This is the front cover of a three-pole 400 V switch, used on contactors and on a hand-operated isolator. Heights are from the housing deck it sits on; x and y are from the centre.

- Room: 45 × 88 mm. Two 2.9 mm screws at (0, ±40).
- Poles at x = -14, 0 and 14. Contacts reach from y = ±7 to ±31, their tops 8.5 mm high, on housing ribs 12 mm wide that run from y = ±5.5 to ±36. Their M4 screws at y = ±25 have saddles 11.2 × 9.4 mm that must not turn, and need a 6 mm driver blade from the front. Wires enter from both ends, up to two to a terminal, one on each side of its screw.
- Each pole has two loose steel arc plates, each bent to a U that opens towards the centre, 11.4 mm wide, 11 to 21 mm high, 7 to 17.6 mm from centre. Keep them in place.
- Moving fingers rise to 27.5 mm. Two arms, 5 mm thick, pass out through the front at x = ±12 to ±19.2.
- Add-on units screw down at 43 mm high, at (18, 17), (-18, -17) and (-18, 17). One has a rotor with an 8 mm bore and 37 × 9 mm wings, which needs a bearing and 90 degree stops. Seen from the front, its wings turn clockwise from 135 to 45 degrees, counted from +x.
- Arcs must not pass between poles. 8,000 a year.

Arcs and live screws share this space, so each pole gets its own chamber. I mould the hood in PA6-GF30 V0, which insulates and resists flame.

The chambers are 12 mm wide at 14 mm pitch, which leaves 2 mm walls between poles, thinning to 1.6 mm at the deck. The front face is 30 mm high and 2 mm thick, so the fingers clear it by 0.5 mm. Ribs hang from it to hold the arc plates down and in place.

At each terminal a cell 12 mm wide cages the saddle with 0.4 mm on each side. Beyond it, two wire lanes flank a post that holds the contact down. A 6.5 mm hole admits the driver but not a finger.

Two slots let the arms through. Three posts, 13 mm high, carry whichever unit is added. A 7.7 mm spigot and four small blocks serve as the rotor's bearing and stops, so contactors and isolator share one mould.

All chambers open towards the deck, and a plain core forms them.

The part in CadQuery (millimetres):

```python
"""Arc hood. Its z starts 19.5 mm below the housing deck, so DECK is the brief's zero height."""

from math import copysign
import cadquery as cq

CENTRE, DRAFT = [(0, 0)], 1
PILOT = 2.4
CLEAR = 3.2
WIDTH = 45
HEIGHT = 88
WALL = 2
CASE_SCREWS, TOP_SCREWS, SHROUD_SCREW = [(0, 40), (0, -40)], [(18, 17), (-18, -17)], [(-18, 17)]
PITCH = 14
CONTACT = (8.4, 24, 2)
POLES = (-PITCH, 0, PITCH)
SCREW_Y = 25
CELL = (12, 10.2)
LANE = 3.75
DECK = 19.5
SEAT = 26
DRIVER_HOLE = 6.5
FINGER = (10.4, 5)
CONTACT_TOP = SEAT + CONTACT[2]
CHUTE = (11.4, 10)
CHUTE_Y = (7, 17.6)
CHUTE_Z = CONTACT_TOP + 2.5
HOOD = 72
HOOD_TOP = 49.5
LUG_X = 12
TOP_BOSS = 13
LID = 2.5
SPIGOT = 8
WINGS = (37, 9)
WING_ANGLE = 135
POST_X = 16.6


def pad(w, h, z0, z1, at=CENTRE, r=0, draft=DRAFT):
    """Extrudes rectangles from z0 to z1, narrowing by the draft."""
    profile = cq.Sketch().push(at).rect(w, h).reset()
    if r:
        profile = profile.vertices().fillet(r).reset()
    return cq.Workplane("XY", origin=(0, 0, z0)).placeSketch(profile).extrude(z1 - z0, taper=draft)


def boss(d, z0, z1, at=CENTRE, draft=DRAFT):
    return cq.Workplane("XY", origin=(0, 0, z0)).pushPoints(at).circle(d / 2).extrude(z1 - z0, taper=draft)


def opposite(angle, radius):
    return [cq.Location((0, 0, 0), (0, 0, 1), a) * cq.Location((radius, 0, 0)) for a in (angle, angle + 180)]


def fourfold(x, y):
    return [(x, y), (-x, y), (-x, -y), (x, -y)]


def at_poles(*ys):
    return [(x, y) for y in ys for x in POLES]


def cut_terminal_rooms(body, screws, floor, ceiling):
    """A cell that cages each saddle, a lane on each side of the post that holds the contact down, and a mouth."""
    def outward(step, across=(0,)):
        return [(x + u, y + copysign(step, y)) for x, y in screws for u in across]

    return (
        body
        .cut(pad(*CELL, floor, ceiling, screws, 1))
        .cut(pad(CELL[0] - 2 * LANE, 4, floor, floor + 5, outward(5.8, (-LANE, LANE))))
        .cut(pad(CELL[0], 5, floor, floor + 6, outward(9.6)))
    )


def cut_hood_rooms(body):
    """For each pole: a channel, an arc chamber and two terminals."""
    body = (
        body
        .cut(pad(CELL[0] + 0.4, HOOD + 1.5, DECK, CONTACT_TOP, at_poles(0)))
        .cut(pad(CELL[0], 2 * CHUTE_Y[1] + 0.6, CONTACT_TOP, HOOD_TOP - WALL, at_poles(0), 1))
    )
    return cut_terminal_rooms(body, at_poles(SCREW_Y, -SCREW_Y), CONTACT_TOP, HOOD_TOP - WALL)


ceiling, side = HOOD_TOP - WALL, PITCH + FINGER[0] / 2
posts = [
    at * cq.Location((0, s * (WINGS[1] / 2 + 1.52), 0))
    for a, s in ((WING_ANGLE, 1), (WING_ANGLE - 90, -1))
    for at in opposite(a, POST_X)
]
chute_stops = [(x + u, v) for x in POLES for u, v in fourfold(CHUTE[0] / 2 - 0.2, CHUTE_Y[0] - 0.7)]

hood = (
    pad(WIDTH - 0.8, HEIGHT - 0.8, DECK, DECK + LID, r=2.6)
    .union(pad(WIDTH - 0.8, HOOD, DECK, CONTACT_TOP + 8, r=1.5))
    .union(pad(WIDTH - 0.8, HOOD - 7.4, DECK, HOOD_TOP, r=1.5))
    .union(boss(6.4, HOOD_TOP, HOOD_TOP + TOP_BOSS, TOP_SCREWS + SHROUD_SCREW))
    .union(boss(SPIGOT - 0.3, HOOD_TOP, HOOD_TOP + 3))  # the rotor's bearing; the blocks in posts are its stops
    .cut(boss(SPIGOT - 4, HOOD_TOP + 3, HOOD_TOP))
    .union(pad(3.6, 3, HOOD_TOP, HOOD_TOP + 4, posts))
)
hood = cut_hood_rooms(hood)
hood = (
    hood
    .union(pad(1.9, 1.4, ceiling, CHUTE_Z, chute_stops, draft=0.5))  # keep the arc chutes
    .union(pad(1.6, 3.6, ceiling, CHUTE_Z + CHUTE[1] + 0.1, at_poles(CHUTE_Y[1], -CHUTE_Y[1])))
    .cut(boss(DRIVER_HOLE, ceiling, HOOD_TOP, at_poles(SCREW_Y, -SCREW_Y), draft=0))
    .cut(pad(side - LUG_X + 0.5, FINGER[1] + 0.4, ceiling, HOOD_TOP, opposite(0, (side + LUG_X) / 2), draft=0))
    .cut(boss(PILOT, HOOD_TOP + TOP_BOSS, HOOD_TOP + 1, TOP_SCREWS + SHROUD_SCREW, draft=0.5))
    .cut(boss(CLEAR, DECK, DECK + LID, CASE_SCREWS, draft=0))
)

result = hood
```
